- The upper journal of a small worm, fitted after the worm already stands in its carrier.
- Datum: the worm's upper end face; up is positive.
- Worm: a Ø3.5 hole in that face, 6.3 mm deep. Its floor opens into the D socket of the gearbox's shaft, whose tip stands at -6.0 and must stay free. The worm is stainless.
- Bearing: 3 × 6 × 2.5, with its lower face at +2.0. The inner ring must be supported there, and the outer ring left free. A stationary adjuster presses on the outer ring from above.
- Way in: from above, through the bearing's empty Ø6 seat.
- Loads: 20 N of thrust, upward from the worm into the bearing, and 7 N across. The worm is driven from its other end, so no torque passes.
- Speed: up to 400 rpm, in a greased, closed housing.
- One per worm, 400 a year.

It has to pass a Ø6 seat, so nothing is wider than the Ø5 collar. The collar rests on the worm's end and carries the worm's thrust straight into the bearing.

The collar steps down to a Ø4.2 land, 0.3 mm high, that reaches the bearing at +2.0. The land meets the inner ring and keeps the wider collar off the outer one.

The journal is Ø2.99 and 2.2 mm long. It stops 0.3 mm inside the bearing's top, clear of the stationary adjuster.

Below, a Ø3.48 shank 5.5 mm long goes into the worm with retaining compound. With no torque to carry, the bond only keeps the pieces together. The shank ends 0.5 mm short of the gearbox's shaft. The hole is open below, so surplus compound could run into the D socket and bond that shaft: put a thin film on the shank's upper half only, and see that it has set and the socket is clean before the worm goes onto the shaft.

All of it lies on one axis, so it is turned complete from 303 stainless bar.

CAD program (CadQuery, mm):

```python
"""Worm pivot. The worm's upper journal, which goes in through the bearing's seat once the worm stands in its carrier."""

import cadquery as cq

LEAD_IN, RELIEF, SLIDE_FIT, BOND_GAP = 0.3, 0.3, 0.01, 0.02
WORM_L = 8.5
UPPER_WORM_BEARING = (3, 6, 2.5)
WORM_SPAN = 10.5
PIVOT_D = 3.5
PIVOT_SHANK_L = 5.5
PIVOT_COLLAR_D = 5
PIVOT_LAND_D = 4.2

journal_d, shank_d, land = UPPER_WORM_BEARING[0] - SLIDE_FIT, PIVOT_D - BOND_GAP, WORM_SPAN - WORM_L
top = land + UPPER_WORM_BEARING[2] - RELIEF

result = (
    cq.Workplane("XY")
    .workplane(offset=-PIVOT_SHANK_L)
    .circle(shank_d / 2)
    .extrude(PIVOT_SHANK_L)
    .faces("<Z")
    .chamfer(LEAD_IN)
    .union(cq.Workplane("XY").circle(PIVOT_COLLAR_D / 2).extrude(land - RELIEF))
    .union(cq.Workplane("XY").circle(PIVOT_LAND_D / 2).extrude(land))
    .union(cq.Workplane("XY").circle(journal_d / 2).extrude(top).faces(">Z").chamfer(LEAD_IN))
)
```
